- Guides one rear runner of a plastic wafer cassette as an operator lowers it onto a loader stage. There is one block for each of the two runners.
- Datum: the middle of the cassette's crossbar. The runners lie 56 mm to each side of it and run front to back. Each needs a way 6 mm wide, up to 99 mm behind the bar, and continues forward past the block.
- The operator may be 2 mm off to either side.
- The block stands on an aluminium floor 8 mm thick. The cassette stands on the same floor and must not rest on the block.
- Walls round the floor limit the room: one 110 mm behind the bar, one 78 mm to each side.
- Loads: 20 N sideways from a cassette set down askew; 100 N from a hand on top.
- Static must drain to the floor plate. Cleaned with isopropanol and water.
- 300 a year.

A plastic runner slides into this block at each loading, so the block should be slippery and should not scrape it. Acetal does that and stands the cleaning fluids; a static-dissipative grade leads charge through the screws into the plate. At 300 a year it is milled from stock: outline, slot, funnel and screw holes from the top, then the seat is faced.

- **Slot, 6 mm wide:** it goes right through, so the runner can't land on the block. It is open at the front, where the runner continues, and its round end leaves a 4 mm wall at the back.
- **Funnel:** a 2.5 mm chamfer widens the mouth to 11 mm, which covers the operator's 2 mm.
- **Outline, 24 x 32 x 6 mm:** it stays 4 mm clear of the rear wall and 6 mm clear of the side wall.
- **Two countersunk M3 holes, 11 mm each side of the slot:** the screws hold both legs, and their heads lie flush under the cassette.

The block is symmetrical about its slot, so one shape serves both runners.

The model, in build123d:

```python
"""Runner block, drawn upside down: z = 0 is its top, with the funnel and the countersinks, and z = 6 is its seat on the floor.

Its origin lies in the middle of the block, 94 mm behind the middle of the crossbar and 56 mm to the side; +x points to the rear.
"""

from build123d import *

CORNER_R = 3
NEST_Z = 6
RUNNER_L, RUNNER_W, RUNNER_SLOT, RUNNER_END, RUNNER_FUNNEL, RUNNER_SCREW_Y = 24, 32, 6, 8, 2.5, 11
SMALL_M = 3  # thread of the block's two screws
CLEAR = {3: 3.4, 4: 4.5, 5: 5.5}
SINK_D = 6.72
SIDES = (-1, 1)
FLIP = Rot(180, 0, 0)

with BuildPart() as block:
    with BuildSketch():
        RectangleRounded(RUNNER_L, RUNNER_W, CORNER_R)
        with Locations((RUNNER_END - RUNNER_L, 0)):
            SlotOverall(2 * RUNNER_L, RUNNER_SLOT, mode=Mode.SUBTRACT)
    extrude(amount=NEST_Z)
    mouth = block.edges().group_by(Axis.Z)[0].filter_by(lambda e: abs(e.center().Y) <= RUNNER_SLOT and e.center().X < RUNNER_END + 1)
    chamfer(mouth, RUNNER_FUNNEL)
    with Locations(*[Pos(0, side * RUNNER_SCREW_Y) * FLIP for side in SIDES]):
        CounterSinkHole(CLEAR[SMALL_M] / 2, SINK_D / 2, counter_sink_angle=90)

result = block.part
```
